- Carries two weeding modules, 24 kg each, across the front of a field robot, and is raised by hand with them.
- Datum: the beam's middle; y across, z up.
- The modules hang on hooks made for a 100 × 100 mm square bar with sharp corners, with 0.5 mm of play. They are slid by hand and then clamped; the outermost hook reaches y = ±567.
- Two steel brackets, 80 mm wide, hold the beam's back face at y = ±400. Each has four M8 screws, at ±18 mm across and ±25 mm in height.
- An M6 stop screw on the back at y = ±326.5, z = 30.
- People lean on the ends with up to 1 kN.
- Low mass matters: the beam hangs ahead of the front wheels.
- Rain and soil. Number a year: 10.

The hooks fix the outside at 100 × 100 mm with sharp corners. Extruded aluminium tube has those corners; cold-formed steel tube has rounded ones. With a 4 mm wall and 1,200 mm length it weighs 5.0 kg, and steel of the same section 14.5 kg, all of it lifted by hand.

The hooks set the length. They stop at ±567, so 1,200 mm leaves 33 mm past them at each end. A beam as wide as the robot over its drive wheels, 1,620 mm, would run 243 mm past them and weigh 6.7 kg: 1.7 kg more to lift, for ends that carry no module.

Strength is no issue. 1 kN at an end, 200 mm from a bracket's middle, makes 200 N m, and on 47,000 mm³ that is about 4 MPa. The 4 mm wall is there for the threads and against dents from the clamps.

It is sawn and drilled, nothing more. Even 4 mm is too thin for a good M8 thread in aluminium, so all ten screws get steel rivet nuts. Their seats are countersunk, so the brackets lie flat on the face. I leave the surface bare: a coat would be scraped off by the sliding hooks and would eat into their 0.5 mm of play. The sawn mouths are broken by 0.3 mm for the hands.

The model, in FreeCAD:

```python
"""Cross beam."""

import FreeCAD as App
import Part
from FreeCAD import Vector

X = Vector(1, 0, 0)
SIDES = (-1, 1)
RIVET_NUT = {6: 9, 8: 11}
NUT_SINK = 1.5
EDGE_BREAK = 0.3  # the sawn mouths are brushed to this chamfer
TUBE_W = 80
FRAME_HALF = 440
RAIL_Y = FRAME_HALF - TUBE_W / 2
BEAM = 100
BEAM_WALL = 4
BEAM_L = 1200  # ends 33 past the outermost hooks
CARRIER_SCREWS = [(y, z) for y in (-18, 18) for z in (-25, 25)]
MODULE_Y = 360
MODULE_OUT = 75
MODULE_W = 226
HOOK_PLAY = 0.5
KEEPER_T = 12
BAR_Y = MODULE_W / 2 + HOOK_PLAY + KEEPER_T / 2  # from a module's middle to the middle of each of its hooks
END_STOP_Y, END_STOP_Z = MODULE_Y - BAR_Y + MODULE_OUT + KEEPER_T / 2 + 5, 30


def drill(shape, points, way, d, depth):
    """Holes of diameter d that enter at the points and run along way."""
    return shape.cut([Part.makeCylinder(d / 2, depth, p, way) for p in points])


def nut_seats(shape, points, way, d, wall):
    """Countersunk holes for rivet nuts, which give a thin wall a full thread and lie flush."""
    shape = drill(shape, points, way, RIVET_NUT[d], wall)
    return shape.cut([Part.makeCone(RIVET_NUT[d] / 2 + NUT_SINK, RIVET_NUT[d] / 2, NUT_SINK, p, way) for p in points])


def break_mouths(tube):
    """Chamfers the sawn ends of a tube along y, inside and outside."""
    box = tube.BoundBox
    middle, half = (box.YMin + box.YMax) / 2, box.YLength / 2
    edges = [e for e in tube.Edges if abs(abs(e.CenterOfMass.y - middle) - half) < 1e-3]
    return tube.makeChamfer(EDGE_BREAK, edges)


CARRIER_NUTS = [Vector(-BEAM / 2, s * RAIL_Y + y, z) for s in SIDES for y, z in CARRIER_SCREWS]
END_STOP_NUTS = [Vector(-BEAM / 2, s * END_STOP_Y, END_STOP_Z) for s in SIDES]


def make_cross_beam():
    bore = BEAM - 2 * BEAM_WALL
    beam = Part.makeBox(BEAM, BEAM_L, BEAM, Vector(-BEAM / 2, -BEAM_L / 2, -BEAM / 2))
    beam = beam.cut(Part.makeBox(bore, BEAM_L, bore, Vector(-bore / 2, -BEAM_L / 2, -bore / 2)))
    beam = nut_seats(beam, CARRIER_NUTS, X, 8, BEAM_WALL)
    beam = nut_seats(beam, END_STOP_NUTS, X, 6, BEAM_WALL)
    return break_mouths(beam)


result = make_cross_beam()
Part.show(result)
```
